An open toothed belt lifts a carriage. Each belt end lies with its teeth in a grooved aluminium block, and this part keeps the teeth from climbing out. It must come off from the front, so that a belt can be changed on site.

Datum: the middle of the four screws, on the block's face.
- The belt is HTD 8M, 30 mm wide. Its back lies flush with the block's face, in a channel 38 mm wide.
- The block has M6 through threads at 35 mm along the belt and 27 mm across it, each way.
- Room: 108 mm across, between two plates, and 50 mm ahead of the face. Along the belt, 58 mm is free each way.
- The belt pulls up to 2.2 kN when the brake holds.
- Dry, with fine powder. 240 are needed a year.

The grooves take the pull, so this part only has to press on the belt's back. As that back is flush with the block, a flat plate does it, and the part needs no milling: 70 x 8 mm aluminium bar, sawn to 100 mm and drilled.

At 100 mm long it covers twelve teeth, so each carries 2,200 / 12 = 183 N.

The thickness follows from bending between the screw rows, 54 mm apart. Even if the whole 2.2 kN tried to lift the belt, the moment would be 2,200 x (54 / 4 - 30 / 8) = 21.5 N m. On a section of 100 x 8 mm that is 20 MPa.

Four 6.6 mm holes take M6 screws from the front. They stand outside the belt's channel, so the belt is not pierced and can be laid in before the plate goes on.

The part in CadQuery (millimetres):

```python
"""Belt clamp."""

import cadquery as cq

CLEAR = {3: 3.4, 4: 4.5, 5: 5.5, 6: 6.6, 8: 9, 10: 11, 12: 13.5, 16: 17.5}
CLAMP_L = 100
CLAMP_W = 70
CLAMP_T = 8
CLAMP_SCREWS = [(x, y) for x in (-35, 35) for y in (-27, 27)]

clamp = (
    cq.Workplane("XY")
    .box(CLAMP_L, CLAMP_W, CLAMP_T, centered=(True, True, False))
    .faces(">Z")
    .workplane(origin=(0, 0, CLAMP_T))
    .pushPoints(CLAMP_SCREWS)
    .hole(CLEAR[6])
)

result = clamp
```
